Datum for this one: the box's mounting face for z, its centreline for x, the latch's own middle for y. The link joins a latch lever to the base of an outdoor box and pulls the lid down on its gasket.

It turns on two 3 mm pins, 90 mm long and knurled near one end, at x -104.5, z 18.5 and x -98, z 66. Four base lugs, about 3 mm thick at y ±10.9 and ±31.1, and six lever ribs, 2.2 mm thick at y ±7, ±21 and ±35, run free on them with 3.3 mm holes, so the link must hold the pins. The lever's skirt has seven 3.5 mm slots at 14 mm pitch, up to z 77.5.

Between the pins, both rims stand out to x -109, from z 42 to 55; the unlatched lid rides up to 2.7 mm higher. The link swings out 80 degrees. Steady pull is 45 N, at -40 to +60 °C in sun. Two per box: 100,000 a year.

The rims stand outside the line between the pins, so the link has to be a C that reaches round them, and the pull bends it. Seven ribs at 14 mm pitch fit the lever's slots, and a 3 mm back plate joins them into one injection moulding in UV-stabilised PC-ABS.

The bend over the lid's rim is the weakest place. There 45 N acts about 12 mm off the section, on seven ribs some 2.7 x 5.7 mm: 45 x 12 / (7 x 2.7 x 5.7² / 6) = 5 MPa, reckoned as a straight beam. The inside of the bend has a 2.5 mm radius, since a sharp corner would concentrate that stress. Even so, the curve raises it there by about half, to some 8 MPa. PC-ABS yields at 50 MPa or so at room temperature, but at only about 40 at 60 °C. 8 MPa is a fifth of that; up to a quarter is the usual limit for a load that stays on for years, so it is low enough.

The underside of the upper arm slopes, so a lid standing up on its gasket is pressed down as the link swings over it. Pin holes are 3.05 mm, so that the pins' knurls bite in one end rib, and blind in the other, which stops each pin.

CAD program (CadQuery, mm):

```python
"""Latch link."""

import cadquery as cq

RIB_DRAFT = 0.6
PIN_SEAT = 0.05
RIM_TOP = 55
TOP = 88
RIM_X = 109
LEVER_W = 99
LINK_RIBS, LINK_PITCH, LINK_T, LINK_PLATE_FOOT = 7, 14, 2.9, 17.5
LINK_NECK, LINK_BROW, LINK_SHOULDER, LINK_BACK, LINK_HIP = (-103.5, 64.3), (-111.5, 61.7), (-116.3, 55), (-117.5, 41), (-114.8, 21)
LINK_THROAT_R = 2.5  # inside the bend over the lid's rim
LOW_PIN = (-104.5, 18.5)
TOP_PIN = (-98, 66)
PIN_D = 3
LOW_EYE = 5.3
TOP_EYE = 4.3


def row(count, pitch, middle=0):
    return [middle + (i - (count - 1) / 2) * pitch for i in range(count)]


LINK_YS = row(LINK_RIBS, LINK_PITCH)


def bore_y(d, places, y0, y1):
    """Round holes along Y at each (x, z)."""
    return cq.Workplane("XZ", origin=(0, y0, 0)).pushPoints(places).circle(d / 2).extrude(y0 - y1)


def link_outline():
    """A C that reaches round both rims, from the low pin to the top pin; its sloping underside rides over the lid that stands up on its gasket."""
    (x0, z0), (x1, z1), clear = LOW_PIN, TOP_PIN, -RIM_X - 0.3
    throat = (clear, RIM_TOP + 2.1)
    wire = (
        cq.Workplane("XY")
        .moveTo(*LINK_NECK)
        .threePointArc(LINK_BROW, LINK_SHOULDER)
        .threePointArc(LINK_BACK, LINK_HIP)
        .radiusArc((x0, z0 - LOW_EYE), -10.8)
        .lineTo(x0 + 2, z0 + 4.5)
        .lineTo(clear, z0 + 13)
        .lineTo(*throat)
        .lineTo(x1 - 3, RIM_TOP + 3.4)
        .lineTo(x1 + 3.6, z1 - 2)
        .lineTo(x1 - 3, z1 + 3)
        .close()
        .val()
    )
    return (
        cq.Sketch()
        .face(wire)
        .vertices(cq.selectors.NearestToPointSelector((*throat, 0)))
        .fillet(LINK_THROAT_R)
        .reset()
        .push([LOW_PIN])
        .circle(LOW_EYE)
        .reset()
        .push([TOP_PIN])
        .circle(TOP_EYE)
        .reset()
        .clean()
    )


outline = cq.Workplane("XZ").placeSketch(link_outline()).extrude(LEVER_W, both=True)

ribs = (
    cq.Sketch()
    .push([(LINK_BACK[0] + 14, y) for y in LINK_YS])
    .trapezoid(LINK_T, 30, 90 - RIB_DRAFT, angle=-90)
    .reset()
)
link = cq.Workplane("XY").placeSketch(ribs).extrude(TOP).intersect(outline)

# back plate
plate = (
    cq.Workplane("XY", origin=(LINK_BACK[0], 0, LINK_PLATE_FOOT))
    .box(20, 2 * LINK_YS[-1], LINK_SHOULDER[1] - LINK_PLATE_FOOT, centered=(True, True, False))
    .intersect(outline)
    .cut(outline.translate((3, 0, 0)))
)
link = link.union(plate)
link = link.cut(bore_y(PIN_D + PIN_SEAT, [LOW_PIN, TOP_PIN], LINK_YS[0], LEVER_W))  # blind in the rib at the -Y end

result = link
```
